- Shows the operator of a milling machine how far a slide has moved. One sits on the cross screw, 6 mm a turn, and one on the knee's crank shaft, 3 mm a turn.
- The operator must be able to set it to zero at any position, and then fix it to the shaft.
- Shaft: 20.95 mm, coming out of a flat iron cover, which is the datum.
- The crank's dog is pinned to the shaft and begins 66.3 mm from the cover. Between dog and cover the dial also limits the crank shaft's end play, to 0.3 mm.
- A push button beside the cross screw leaves a radius of 62 mm.
- Hand loads only. Chips, coolant and oily hands.
- 600 a year.

One dial should suit both shafts, so I give it 120 lines: each is 0.05 mm on the cross screw and 0.025 mm on the knee. At 108 mm diameter the lines stand π x 108 / 120 = 2.8 mm apart, far enough to read at arm's length, and the rim stays 8 mm clear of the push button.

The dial is turned from C45. The lines are milled into the rim, 0.3 mm deep, so they outlast oil and wiping. Every tenth is wider, and 6.5 mm long instead of 4.1, for counting.

On a plain cover the lines have nothing to be read against, and the dial can't show a distance. So I ask the cover's designer for a line straight above each shaft, cut from the dial's rim upward: 10 mm long, 1 mm wide and 0.5 mm deep. The dial's own lines start at its back edge, next to that mark.

In front of the rim the body steps down to 102 mm. There a radial M6 set screw fixes the dial to the shaft, away from the lines. Loosened, it lets the 21 mm bore turn on the shaft for zeroing. A steel screw on the bare shaft would dent it, and the burrs would catch in a bore with only 0.05 mm of play. So a brass pad lies under the screw, 4 mm long. At 4.8 mm in diameter it goes in through the thread, whose core is 5 mm.

A 76 mm nose brings the length to 66 mm. That fills the space up to the dog and leaves the 0.3 mm of end play.

The part in FreeCAD (millimetres):

```python
"""Knee dial. z = 0 is its back, 0.3 mm in front of the cover; z runs out toward the dog."""

import FreeCAD as App
import Part
from FreeCAD import Vector

UP = Vector(0, 0, 1)


def stepped(steps, bore=0, start=0, edge=0.5):
    """Turns steps of (diameter, z at which it ends) from z = start, with both ends chamfered."""
    profile, z = [], start
    for d, end in steps:
        profile += [(d, z), (d, end)]
        z = end
    first, last = steps[0][0], steps[-1][0]
    profile = [(bore, start), (first - 2 * edge, start), (first, start + edge), *profile[1:-1], (last, z - edge), (last - 2 * edge, z), (bore, z)]
    points = [Vector(d / 2, 0, z) for d, z in profile]
    face = Part.Face(Part.makePolygon(points + points[:1]))
    return face.revolve(Vector(0, 0, 0), UP, 360)


def ticks(d, z, count, cutter, every=10):
    """Divisions round a dial's rim, from z upward; round grooves that an end mill sinks from the face"""
    grooves = []
    for k in range(count):
        mill = cutter if k % every else 1.5 * cutter
        groove = Part.makeCylinder(mill / 2, 4.8 * mill, Vector((d + mill) / 2 - TICK_DEPTH, 0, z))
        grooves.append(groove.rotated(Vector(0, 0, 0), UP, 360 * k / count))
    return grooves


TICK_DEPTH = 0.3
HAND_D = 21
KNEE_DIAL_LENGTH = 66
d = 108
length = 58
bore = HAND_D
divisions = 120
nose = (76, KNEE_DIAL_LENGTH)

collar = stepped([(d, length * 0.6), (d - 6, length), nose], bore, edge=1)
collar = collar.cut(ticks(d, 0, divisions, 1))
collar = collar.cut(Part.makeCylinder(6 / 2, d, Vector(-d, 0, length * 0.8), Vector(1, 0, 0)))  # M6, for the set screw and the brass pad under it

result = collar.removeSplitter()
Part.show(result)
```
